Two equal plates, 3.4 mm apart, form the snap cam of a switch: 60,000 a year. Datum is the shaft's axis; "down" points to the springs' anchor at dead centre.

- Shaft: 14 mm with flats 9 mm apart. It must turn 50° free in the cam, centred where the flats point down.
- Spring pin: 18 mm down, with 4 mm tails riveted into both plates. A spring guide turns on it between them and pushes with 920 N.
- Frame posts: 8 mm thick, at 24 mm radius, 83.6° to each side of down. The cam must strike them after swinging 58° each way.
- Crank dog: 10 mm wide, from 15.5 to 19 mm radius, on the side opposite the spring pin. The cam turns 70° free about it, then drives it by its flanks.

With a contact welded and the handle forced, the two plates together pass 35 N m to the dog, 30 from the shaft and 5 from the springs. Life is 16,000 strokes.

Every job here is a contact at an edge: shaft flats, posts and dog. The plate is therefore blanked from 16MnCr5 and case hardened, giving hard edges on a tough core. It is 2.5 mm thick.

The shaft hole is a bow tie, made by two 9.2 mm slots crossing within a 14.15 mm circle. This gives the 50° of free turn. A 13 mm hub radius leaves 5.9 mm around it.

The ear round the spring pin has a 7 mm radius. At 58° the pin's centre is 11 mm from the post's, and the post takes 4 mm of that.

Two horns leave the dog 70° of free turn between them. They reach 19.5 mm and pass the posts, whose faces stand at 20 mm. Their tips are rounded by 1 mm, which ends their straight flanks at 17.5 mm, so they meet the inner 2 mm of the dog's 3.5 mm flanks. Each is 6 mm wide. Half the forced torque gives 17.5 / 0.0165 = 1,060 N, acting 4.5 mm beyond the root: 1,060 × 4.5 / 15 = 318 MPa, which the hardened core carries.

The plate is symmetrical, so it fits either side up.

The model, in CadQuery:

```python
"""Cam plate. Its ear carries the springs and strikes the posts; two horns take the crank's dog along after their free angle."""

import cadquery as cq
from math import hypot

RUN = 0.15
SIDES = (-1, 1)
SHAFT_PLAY = 50
CAM_PLAY = 70
CAM_R = 18
EAR_R = 7
DOG_W = 10
CAM_T = 2.5
CAM_PIN_TAIL = 4
CAM_HUB = 13
HORN_W = 6
HORN_R = 19.5
SHAFT_D = 14
SHAFT_FLATS = 9

Z_AXIS = ((0, 0, 0), (0, 0, 1))

cam = cq.Workplane("XY")
for i in SIDES:
    horn = (
        cq.Workplane("XY")
        .center(i * (DOG_W + HORN_W) / 2, HORN_R / 2)
        .rect(HORN_W, HORN_R)
        .extrude(CAM_T)
        .rotate(*Z_AXIS, -i * CAM_PLAY / 2)
    )
    cam = cam.union(horn)

cam = (
    cam.intersect(cq.Workplane("XY").circle(HORN_R).extrude(CAM_T))
    .union(cq.Workplane("XY").circle(CAM_HUB).extrude(CAM_T))
    .union(
        cq.Workplane("XY")
        .center(0, -CAM_R / 2)
        .slot2D(CAM_R + 2 * EAR_R, 2 * EAR_R, 90)
        .extrude(CAM_T)
    )
)
cam = (
    cam.edges("|Z")
    .filter(
        lambda e: CAM_HUB - 0.1 < hypot(e.Center().x, e.Center().y) < HORN_R + 0.1
        and e.Center().y > -15
    )
    .fillet(1)
)

# the shaft's flats turn in this hole through their free angle
shaft_hole = cq.Workplane("XY")
for i in SIDES:
    shaft_hole = shaft_hole.union(
        cq.Workplane("XY")
        .rect(SHAFT_FLATS + 0.2, 2 * SHAFT_D)
        .extrude(CAM_T)
        .rotate(*Z_AXIS, i * (SHAFT_PLAY / 2 - 1))
    )
shaft_hole = shaft_hole.intersect(
    cq.Workplane("XY").circle((SHAFT_D + RUN) / 2).extrude(CAM_T)
)

pin_hole = (
    cq.Workplane("XY")
    .center(0, -CAM_R)
    .circle((CAM_PIN_TAIL + 0.1) / 2)
    .extrude(CAM_T)
)

result = cam.cut(shaft_hole).cut(pin_hole)
```
